On a robot arm, the 12 mm line to the gripper is pulled out by the wrist and has to be drawn back. Design the sliding piece that grips it. It runs 245 mm in a painted aluminium tube of 78 mm bore, dry, between 10 and 55 °C. In front, an M20 × 1.5 cable gland holds the line, with its centre 20 mm off the tube's axis. Behind, a spring hooks onto an M4 anchor on the axis and pulls with 8 to 27 N. The line's spiral, 64 mm across, follows close behind and needs shelter at its front end. A ring of 72 mm bore stops the piece at the rear. It moves with every cycle.

Dry sliding on aluminium calls for acetal, turned from bar. The collar is 77.2 mm across. Up to 55 °C it grows about 0.2 mm more than the tube, so 0.8 mm of play keeps it free.

The line pulls 20 mm off the axis and tries to tilt it. A slider jams when its length is under twice the friction coefficient times the offset: 2 × 0.3 × 20 = 12 mm. At 60 mm long it is well clear of that.

The rear is a cup, 70 mm wide and 46 mm deep, in which the front of the spiral lies with 3 mm all round. Its rim meets the stop ring. The remaining 14 mm wall carries the gland's thread off centre and the M4 anchor on the axis, so the spring itself doesn't tilt the collar.

The model, in CadQuery:

```python
"""Hose collar."""

import cadquery as cq

NOSE_TUBE = (84, 130, 515)
TUBE_WALL = 3
COLLAR_LENGTH = 60
COLLAR_CUP = (35, 46)

HOSE_WAY = NOSE_TUBE[0] / 2 - TUBE_WALL
COLLAR_THREAD = 20
COLLAR_ANCHOR = 4

radius, edge = HOSE_WAY - 0.4, 0.5
HOSE_COLLAR = [
    (0, COLLAR_CUP[1]),
    COLLAR_CUP,
    (COLLAR_CUP[0], 6),
    (COLLAR_CUP[0] + 1, 0),
    (radius - edge, 0),
    (radius, edge),
    (radius, COLLAR_LENGTH - edge),
    (radius - edge, COLLAR_LENGTH),
    (0, COLLAR_LENGTH),
]

result = (
    cq.Workplane("XZ")
    .polyline(HOSE_COLLAR)
    .close()
    .revolve(360, (0, 0), (0, 1))
    .faces(">Z")
    .workplane(origin=(0, 0, COLLAR_LENGTH))
    .pushPoints([(0, -20)])
    .hole(COLLAR_THREAD)
    .faces(">Z")
    .workplane(origin=(0, 0, COLLAR_LENGTH))
    .pushPoints([(0, 0)])
    .hole(COLLAR_ANCHOR)
)
```
